A controller cabinet, 452 wide and 390 high, needs its door. It stands on a shelf in a welding shop, so dust and splashes must stay out. x is from the latch side, z from the shelf, depth from the cabinet's back.

- The cabinet's edge and a flat steel rim lie at depth 150. A sponge strip, 10 x 4.5 mm, goes between rim and door and seals at 3 mm.
- Latch: two M4 threads in the rim, at x 19, z 80 and 310.
- Two hinges on the far side, with 4.8 mm tapping screws into the door's face at x 425, z 70, 84, 353 and 367. Their arms pass the cabinet's side at x 455. The door opens 120°.
- Air outlet filter: 91 mm square body centred at (130, 290), tapping screws ±36 in x and ±55 in z.
- The cabinet holds 230 V mains, so the door has an earth wire of its own. It goes to an M4 weld stud on the door's inner face, at x 395, z 110.

We make 100 a year.

Splashes come from above and from the sides, so the sponge strip shouldn't meet them first. I fold lips on the top and both sides that reach 16 mm back from the door's face and overlap the cabinet by 11.5 mm, with 1 mm of play. The bottom has no lip, because the cabinet stands on the shelf and there is no room under it. The plain edge there ends 2 mm above the shelf.

The face is 457 mm wide, which leaves 0.5 mm to the hinge arms, and is 1.5 mm S235, laser-cut and bent. The three folds keep the top and sides flat enough to squeeze the strip from 4.5 to 3 mm, or about 3.5 mm in the middle of the top, with only two latch screws, which have 5 mm holes.

A plain bottom edge would be too weak for that. Squeezed at about 0.03 N/mm², the strip pushes with 0.3 N/mm. Over the 452 mm between the lips, even 200 mm of the face's height would bow by 5 x 0.3 x 452⁴ / (384 x 210,000 x 56) = 14 mm, and the strip has only 1.5 mm of squeeze to lose. It wouldn't seal in the middle of the bottom. So a 15 x 15 x 1.5 mm steel angle, 400 mm long, is spot-welded across the inner face from x 20 to 420, before the door is coated. One leg lies on the face and the other reaches into the cabinet at z 17, clear of the rim, which ends at z 13.5. With the 50 mm of face behind it, the angle has 1,620 mm⁴ instead of 56. That cuts the bow to 14 x 56 / 1,620 = 0.5 mm, and leaves the strip about 1 mm of squeeze.

The filter sits in a 92 mm square opening. Filter and hinge screws cut their own threads in 3.8 mm pilots. At about 2.3 kg the door is light for its two hinges. The earth stud is a part of its own, not in the program below. It is welded on before the door is powder-coated, and masked so that thread and seat stay bare.

The part in CadQuery (millimetres):

```python
"""Cabinet door. Its lips reach back over the cabinet's top and sides.
Drawn lying flat: x from the latch side, y up from the shelf, z from the door's outer face back toward the cabinet"""

import cadquery as cq

CABINET_W = 452
CABINET_H = 390
CABINET_T = 1.5
AIR_OUTLET = (130, 290)
DOOR_LIP = 16
DOOR_PLAY = 1
HINGE_OUT, HINGE_Z, DOOR_SCREW_X, DOOR_SCREW_Z, FILTER_CUTOUT = 8, (62, 345), 19, (80, 310), 92
ANGLE_X, ANGLE_Y, ANGLE_LEG = (20, 420), 17, 15  # steel angle that stiffens the bottom edge, clear of the cabinet's rim

PILOT = 3.8  # for 4.8 tapping screws

DOOR_SCREWS = [(DOOR_SCREW_X, z) for z in DOOR_SCREW_Z]
HINGE_HOLES = [(CABINET_W + HINGE_OUT - 35, at + z) for at in HINGE_Z for z in (8, 22)]

out, low, relief = CABINET_T + DOOR_PLAY, 2, 2 * CABINET_T
left, right, top = -out, CABINET_W + out, CABINET_H + out
bend = 2 * CABINET_T  # outer radius of the folds

# front with the side lips
door = (
    cq.Workplane("XZ", origin=(0, low, 0))
    .moveTo(left, DOOR_LIP)
    .lineTo(left, bend)
    .tangentArcPoint((left + bend, 0), relative=False)
    .lineTo(right - bend, 0)
    .tangentArcPoint((right, bend), relative=False)
    .lineTo(right, DOOR_LIP)
    .lineTo(right - CABINET_T, DOOR_LIP)
    .lineTo(right - CABINET_T, bend)
    .tangentArcPoint((right - bend, CABINET_T), relative=False)
    .lineTo(left + bend, CABINET_T)
    .tangentArcPoint((left + CABINET_T, bend), relative=False)
    .lineTo(left + CABINET_T, DOOR_LIP)
    .close()
    .extrude(-(top - relief - low))
)

# front with the top lip
top_lip = (
    cq.Workplane("YZ", origin=(left + relief, 0, 0))
    .moveTo(low, 0)
    .lineTo(top - bend, 0)
    .tangentArcPoint((top, bend), relative=False)
    .lineTo(top, DOOR_LIP)
    .lineTo(top - CABINET_T, DOOR_LIP)
    .lineTo(top - CABINET_T, bend)
    .tangentArcPoint((top - bend, CABINET_T), relative=False)
    .lineTo(low, CABINET_T)
    .close()
    .extrude(right - left - 2 * relief)
)

# spot-welded on the inner face
angle = (
    cq.Workplane("YZ", origin=(ANGLE_X[0], 0, 0))
    .polyline([
        (ANGLE_Y, CABINET_T),
        (ANGLE_Y + ANGLE_LEG, CABINET_T),
        (ANGLE_Y + ANGLE_LEG, 2 * CABINET_T),
        (ANGLE_Y + CABINET_T, 2 * CABINET_T),
        (ANGLE_Y + CABINET_T, CABINET_T + ANGLE_LEG),
        (ANGLE_Y, CABINET_T + ANGLE_LEG),
    ])
    .close()
    .extrude(ANGLE_X[1] - ANGLE_X[0])
)

door = door.union(top_lip).union(angle)

# door screws and hinge pilots
door = door.cut(cq.Workplane("XY").pushPoints(DOOR_SCREWS).circle(5 / 2).extrude(CABINET_T))
door = door.cut(cq.Workplane("XY").pushPoints(HINGE_HOLES).circle(PILOT / 2).extrude(CABINET_T))

# air outlet with the filter's pilots
outlet = cq.Workplane("XY", origin=(*AIR_OUTLET, 0))
door = door.cut(outlet.rect(FILTER_CUTOUT, FILTER_CUTOUT).extrude(CABINET_T).edges("|Z").fillet(2))
door = door.cut(outlet.rarray(2 * 36, 2 * 55, 2, 2).circle(PILOT / 2).extrude(CABINET_T))

result = door
```
